The hub carries an optical encoder's glass disc on the rear end of a motor shaft. Distances in mm, rearwards from the rear bearing's inner ring.

1. Shaft stub: 4.98 round, ending at 3.5, with an M2.5 thread in its end.
2. A 0.2 shim, 8 outside, lies on the bearing; the hub seats on it.
3. Screw: M2.5 × 6 socket head, 4.5 round and 2.5 high, with at least 4 mm in the shaft.
4. Disc: bore 6.5, thickness 0.7, front face at 7.7. A ring magnet of the same bore, 0.8 thick, is bonded behind it.
5. A fixed glass slit ends at 7.3. If the shaft is dragged forwards, disc and slit must never touch.
6. The bracket round the hub has a 9 mm bore up to its rear face at 1.5; beyond that, 11.5 mm is free.
7. A circuit board starts at 10.
8. 5000 rpm; 20,000 a year.

The disc must run true to the shaft, so bore, spigot and disc seat are turned in one clamping. C360 brass cuts cleanly and does not disturb the magnet.

The bore is 5 mm and 3.7 deep. The stub ends 0.4 short of its floor, so the screw pulls the hub hard onto the shim. A 1.4 mm web carries the screw's head, which sits in a 4.8 mm counterbore; that leaves 4.2 mm of thread in the shaft.

The body is 8.2 mm, 0.4 clear of the bracket's bore all round. An 11 mm collar stands 0.2 behind the bracket's face, while disc and slit are 0.4 apart. In a forward drag the brass therefore lands first.

The disc rests on a 0.9 mm ledge round a 6.4 mm spigot, which leaves 0.1 on the diameter to centre it while the glue is wet. The spigot is 1.4 long and also centres the magnet, ending just below its face.

CAD program (CadQuery, mm):

```python
"""Encoder hub. Its collar meets the rear bracket before the disc can meet the slit.

z runs rearwards from the hub's seat on the shim, which lies 0.2 behind the bearing's inner ring.
"""

import cadquery as cq

BREAK = 0.2
STUB_D = 5
HUB_D, HUB_L = 8.2, 7.5
HUB_COLLAR_D, HUB_COLLAR = 11, (1.5, 2.4)
HUB_SPIGOT_D, HUB_SPIGOT_H = 6.4, 1.4
HUB_BORE_L, HUB_HOLE, HUB_HEAD_D, HUB_HEAD_SEAT = 3.7, 2.7, 4.8, 5.1


def half_section(corners):
    """The section of a round piece, from corners (radius, z)."""
    return cq.Workplane("XZ").polyline(corners).close()


end = HUB_L + HUB_SPIGOT_H
hub = half_section([
    (STUB_D / 2 + BREAK, 0), (HUB_D / 2 - BREAK, 0), (HUB_D / 2, BREAK), (HUB_D / 2, HUB_COLLAR[0]), (HUB_COLLAR_D / 2, HUB_COLLAR[0]),
    (HUB_COLLAR_D / 2, HUB_COLLAR[1]), (HUB_D / 2, HUB_COLLAR[1]), (HUB_D / 2, HUB_L), (HUB_SPIGOT_D / 2, HUB_L),
    (HUB_SPIGOT_D / 2, end - BREAK), (HUB_SPIGOT_D / 2 - BREAK, end), (HUB_HEAD_D / 2, end), (HUB_HEAD_D / 2, HUB_HEAD_SEAT),
    (HUB_HOLE / 2, HUB_HEAD_SEAT), (HUB_HOLE / 2, HUB_BORE_L), (STUB_D / 2, HUB_BORE_L), (STUB_D / 2, BREAK),
]).revolve(360, (0, 0, 0), (0, 1, 0))

result = hub
```
